A sheet-metal equipment box has inward flanges along its two long sides but none at its ends. This part completes the sealing face at each end. Measure from the end wall's outer face and its top edge.

- The end wall is 1.9 mm thick; the part is welded to its inside.
- The long sides' flanges leave 413 mm between them and reach 16 mm in from the sides. Their tops are level with the wall's top edge.
- A foam seal 10 mm wide lies from 4 to 14 mm in, and presses with about 3 kPa.
- A corner plate is welded under each end of the part, 1.9 mm below the top edge and starting 6 mm in.
- Coated together with the box; used outdoors.
- 400 a year.

The seal presses with only some 12 N along the whole length, so straightness matters more than strength. A plain angle in 1.9 mm DC01, laser cut with one bend, is enough and welds easily to the box.

It is 412 mm long, which leaves 0.5 mm at each flange for fitting; the joints are welded shut and ground flush. The top leg is 14.1 mm wide. With the wall's 1.9 mm it ends 16 mm in, in line with the side flanges. The bend's outer radius takes the first 3.8 mm, so the flat begins 5.7 mm in and supports 8.3 mm of the seal's width.

The other leg hangs 18 mm down the wall. It gives room for spot welds and stiffens the wall's free edge. The inside of the bend also ends 5.7 mm in, just short of the corner plates.

Spot welds alone don't make this joint tight. The lap between leg and wall opens into the groove above the bend, 1.9 mm in, while the seal starts only 4 mm in; water there runs down behind the leg into the box. A continuous bead of polyurethane seam sealer therefore fills this groove, 3.8 mm wide and deep, from one side flange to the other. It is applied after coating, smoothed flush and left to cure before the seal is laid; it then carries the outer 1.7 mm of the seal's width. As this is done on the coated box, the box's designer is asked to put the bead on the box's drawing. The model shows the bare rail.

The model, in build123d:

```python
"""End rail. Inside each end wall, it carries the gasket between the side flanges.

x runs along the wall from the rail's middle. y = 0 is the wall's inner face, 1.9 mm in from its outer face, and -y points into the box. z = 0 is the wall's top edge.
"""

import math
from build123d import *

BODY_W = 445
SHEET = 1.9
BEND_R = SHEET
FLANGE, RAIL_GAP = 16, 0.5  # return flange
RAIL_L, RAIL_H = BODY_W - 2 * (FLANGE + RAIL_GAP), 18


def folded(plane, corners, thickness=SHEET, radius=BEND_R):
    """The section of a bent sheet, from the corners of its middle line."""
    with BuildSketch(plane) as section:
        with BuildLine():
            FilletPolyline(*corners, radius=radius + thickness / 2)
            offset(amount=thickness / 2, side=Side.BOTH, kind=Kind.ARC)
        make_face()
        for end, before in ((corners[0], corners[1]), (corners[-1], corners[-2])):
            way = math.degrees(math.atan2(end[1] - before[1], end[0] - before[0]))
            with Locations(Location(end, way)):
                Rectangle(thickness, 1.2 * thickness, align=(Align.MIN, Align.CENTER), mode=Mode.SUBTRACT)
    return section.sketch


length = RAIL_L
width = FLANGE - SHEET
depth = RAIL_H

mid = SHEET / 2
# after coating, seam sealer fills the groove between the bend and the wall; it isn't drawn
with BuildPart() as bar:
    extrude(folded(Plane.YZ, [(-mid, -depth), (-mid, -mid), (-width, -mid)]), amount=length / 2, both=True)

result = bar.part
```
